Two plastic sliders at the sides of a tape loader must move as one over a stroke of 38.7 mm, though the motor pushes only the right one and a spring pulls the left one back with up to 5.8 N. Their outer faces are 119.6 mm apart. With the rear screw pair as datum, 2.2 mm tapping screws enter both faces there, and again 15.5 ahead on the left and 34 ahead on the right; the sliders' tops are 5 mm above the screws and the drive's cover is 7.5 above. A raised cartridge comes up to 4.1 above the screws and 5.1 behind them. The link also carries a small plastic guard on two 1.85 mm pegs, 9 apart and 1.5 ahead of the datum; the guard's lip, 13.6 wide, stands up through the level of the link's top from 5.2 to 9.5 ahead of the datum. Yearly need: 20,000.

The link has to cross above the cartridge in a gap of 3.4 mm, so it must be thin and yet stiff against one side lagging. Galvanised steel of 0.8 mm, stamped and bent in a progressive die, fits: its underside is 5.9 mm above the screws, 1.8 mm over the cartridge, and its top is 0.8 mm below the cover.

The lagging force bends the sheet in its own plane, where it is strong. The cross band is 14 mm deep: 5.8 N x 113 mm / (0.8 x 14² / 6) = 25 MPa.

A flange along the rear edge stiffens the band against sagging. Its inner face is 5.7 mm behind the screws, so it passes the end of the raised cartridge with 0.6 mm.

The sides turn down over the sliders' outer faces, with lugs for two screws each. Two screws well apart keep each slider square to the band. A notch in the front edge and two 2 mm holes take the guard.

The model, in OpenSCAD:

```openscad
// Bridge, as it lies in the drive: x across from the middle, y to the rear, z up. The rear screws are at y = 86, z = 33.5.

$fn = 96;
eps = 0.01;

SLIDER_X = 53.8;
SLIDER_W = 6;
BRIDGE_Y = [78.5, 92.5];
BRIDGE_Z = 39.4;
BRIDGE_T = 0.8;
BRIDGE_SCREWS = [[70.5, 86], [52, 86]];  // y on the left, y on the right
BRIDGE_SCREW_Z = 33.5;
GUARD_PEGS = [[-4.5, 84.5], [4.5, 84.5]];

t = BRIDGE_T;
front = BRIDGE_Y[0];
rear = BRIDGE_Y[1];
wall = SLIDER_X + SLIDER_W;
edge = wall - t;
starts = [for (screws = BRIDGE_SCREWS) screws[0] - 4.5];

tab_bottom = BRIDGE_SCREW_Z - 3.2;
tab_top = BRIDGE_Z - t - 0.5;

// Section of the sheet that turns down past u and runs on for `leg`.
module bend(u, leg = 2.6) {
    z = BRIDGE_Z - t;
    step = 360 / $fn;
    polygon(concat(
        [[u - eps, z + t]],
        [for (a = [90:-step:0]) [u + t * cos(a), z + t * sin(a)]],
        [[u + t, z - leg], [u + 2 * t, z - leg]],
        [for (a = [0:step:90]) [u + 2 * t * cos(a), z + 2 * t * sin(a)]],
        [[u - eps, z + 2 * t]]
    ));
}

module rounded_rect(size, r) {
    offset(r = r) offset(delta = -r) square(size, center = true);
}

module notch() {
    translate([0, front + 0.25]) rounded_rect([14, 4.5], 0.5);
}

module top() {
    translate([0, 0, BRIDGE_Z])
        linear_extrude(t)
            difference() {
                offset(r = -5) offset(delta = 5)
                    polygon([
                        [-edge, starts[0]], [-53.5, starts[0]], [-53.5, front],
                        [53.5, front], [53.5, starts[1]], [edge, starts[1]],
                        [edge, rear - 2 * t], [-edge, rear - 2 * t]
                    ]);
                notch();
                translate([44, 85.5]) circle(d = 5.5);
                for (p = concat(GUARD_PEGS, [[-56, 69], [56, 67], [56, 53]]))
                    translate(p) circle(d = 2);
            }
}

// Tab with its screw hole, on the right
module tab(y) {
    translate([wall, 0, 0])
        rotate([90, 0, 90])
            linear_extrude(t)
                difference() {
                    translate([y, (tab_bottom + tab_top) / 2])
                        rounded_rect([6.4, tab_top - tab_bottom], 1.5);
                    translate([y, BRIDGE_SCREW_Z]) circle(d = 2.4);
                }
}

// Bent side with its tabs, on the right
module side(start, screws) {
    translate([0, rear - 3, 0])
        rotate([90, 0, 0])
            linear_extrude(rear - 3 - start)
                bend(edge);
    for (y = screws) tab(y);
}

module bridge() {
    top();
    rotate([90, 0, 90])
        linear_extrude(2 * (edge - 1.5), center = true)
            bend(rear - 2 * t);
    mirror([1, 0, 0]) side(starts[0], BRIDGE_SCREWS[0]);
    side(starts[1], BRIDGE_SCREWS[1]);
}

bridge();
```
